The front of a travelling gantry foot needs a cover that also takes the end frame of a rail bellows and meets a fixed rubber buffer, 30 mm across. From the front face and underside of the foot's 20 mm base plate, on its centre line: the buffer's axis is 10 mm up, the bellows frame reaches 118 mm to each side and 65 mm up, a fixed gear rack passes 16 mm below, and a beam's cladding starts 33 mm back and 116 mm up. The foot is 254 mm wide, its side plates rise from 60 mm up near the front to 105 mm up at 51 mm back, and a cap plate starts 89 mm back. A cheek of 2 mm sheet is welded to each end of the cover and closes it beside the foot; cutting dust is everywhere, and 400 are made a year.

The cover is one strip of 2 mm DC01, laser cut and bent twice, and powder coated once its cheeks are welded on. It is 255 mm wide, to span the foot and leave each cheek 0.5 mm of play beside it.

- **Front face:** it lies flat on the base plate, so the buffer's push goes through the sheet into 20 mm of steel. It runs from 13 mm below the plate's underside, 3 mm clear of the rack, to 70 mm above, which gives the top of the bellows frame a flat seat.
- **Slope and top:** above that it leans back over the side plates and ends in a level flange 112 mm up. This passes 4 mm under the beam's cladding and stops 2 mm before the cap plate.
- **Screws:** two 6.6 mm holes sit 45 mm to either side of the middle, for M6 screws into the plate's edge. Their heads stay well clear of the buffer.

CAD program (CadQuery, mm):

```python
"""Foot nose. x counts from the foot's centre line, y runs back and z up.

The base plate's front face lies at y = -33 and its underside at z = 750.
"""

import math
import cadquery as cq

SKIN, BEND_R = 2, 2  # sheet of all covers, and its inside radius on the brake
CLEAR = {3: 3.4, 4: 4.5, 5: 5.5, 6: 6.6, 8: 9, 10: 11, 12: 13.5, 20: 22}
SEAT_Z = 710
BLOCK_H, DECK_T = 40, 20
GFOOT_HALF = 127
GFOOT_Y = (-35, 432)
DECK_Z = SEAT_Z + BLOCK_H


def edges_at(*points):
    """Selects the edges along x that pass through corners (y, z)."""
    first, second = (cq.selectors.NearestToPointSelector((0, *p)) for p in points)
    return first + second


NOSE_RUN = [(54, 862), (10, 862), (GFOOT_Y[0], 820), (GFOOT_Y[0], 737)]
NOSE_SCREWS = (-45, 45)

# The inner face of the sheet, from the slope's angle to the horizontal
top, upper, lower, bottom = NOSE_RUN
slope = math.atan2(upper[1] - lower[1], upper[0] - lower[0])
inner_upper = (upper[0] + SKIN * math.tan(slope / 2), upper[1] - SKIN)
inner_lower = (lower[0] + SKIN, lower[1] - SKIN * math.tan(math.pi / 4 - slope / 2))

nose = (
    cq.Workplane("YZ")
    .polyline([
        *NOSE_RUN,
        (bottom[0] + SKIN, bottom[1]),
        inner_lower,
        inner_upper,
        (top[0], top[1] - SKIN),
    ])
    .close()
    .extrude(GFOOT_HALF + 0.5, both=True)
    .edges(edges_at(upper, lower))
    .fillet(BEND_R + SKIN)
    .edges(edges_at(inner_upper, inner_lower))
    .fillet(BEND_R)
)

screw_holes = (
    cq.Workplane("XZ", origin=(0, GFOOT_Y[0], 0))
    .pushPoints([(x, DECK_Z + DECK_T / 2) for x in NOSE_SCREWS])
    .circle(CLEAR[6] / 2)
    .extrude(-SKIN)
)

result = nose.cut(screw_holes)
```
